Background: a drone's lift rotors sit on thin-walled booms, and each boom hangs from the wing on two bolts. Something inside the boom must spread each bolt's load into the tube.

- The boom is a drawn aluminium tube, 60 wide and 86 high outside, with 1.2 mm walls and 22 mm outer corner radii.
- An upright metal sleeve of 16 mm diameter passes through the tube's middle and takes the bolt's squeeze.
- Up to 2,000 N acts along the sleeve, either way.
- From the tube's axis, two motor leads of 9 mm pass at 17 to each side and 22 below, and a signal lead of 3.5 mm at 20 to one side and 27 above.
- The piece goes in from the tube's end, up to 0.9 m deep.
- 80 a year.

Left alone, the sleeve would load the thin top and bottom walls in bending. A block that fills the tube takes the load to the side walls as shear. At 80 a year, with four cable ways through it, it is sintered in PA12.

It is 30 mm long and leaves 0.19 mm all round for glue and for the tube's tolerance. On the flat parts of the side walls the glue sees 2,000 N over about 2,400 mm², or 0.8 MPa. The bore is 16.3 mm, which leaves a 0.15 mm glue line on the sleeve.

The leads need three ways; I make four, each 12 x 20 mm, so that the block is symmetrical and cannot go in the wrong way round. Nearly 3 mm of nylon remains between each way and the sleeve. Chamfers of 0.8 mm on the end faces help it ride over the adhesive.

CAD program (CadQuery, mm):

```python
"""Boom hardpoint. Bonded round a bolt's sleeve and to all four walls of the boom, it passes the bolt's load to the side walls."""

import cadquery as cq

BOND = 0.15
BOOM_W = 60
BOOM_H = 86
BOOM_R = 22
BOOM_WALL = 1.2
BOOM_SLEEVE_D, HARDPOINT_L, HARDPOINT_WAY, HARDPOINT_WAY_AT = 16, 30, (12, 20, 5.5), (17, 22)  # at each bolt a sleeve, and a block in the tube with four ways for the leads
SECTION_PLAY = 0.38  # across a bonded seat of a sintered piece on or in a drawn section

inset, (x, z) = BOOM_WALL + SECTION_PLAY / 2, HARDPOINT_WAY_AT
way_w, way_h, way_r = HARDPOINT_WAY

ways = (
    cq.Workplane("XZ")
    .rarray(2 * x, 2 * z, 2, 2)
    .box(way_w, way_h, HARDPOINT_L)
    .edges("|Y")
    .fillet(way_r)
)
block = (
    cq.Workplane("XZ")
    .box(BOOM_W - 2 * inset, BOOM_H - 2 * inset, HARDPOINT_L)
    .edges("|Y")
    .fillet(BOOM_R - inset)
    .cut(ways)
    .faces("|Y")
    .edges()
    .chamfer(0.8)
    .cut(cq.Workplane("XY").cylinder(BOOM_H, BOOM_SLEEVE_D / 2 + BOND))
)

result = block
```
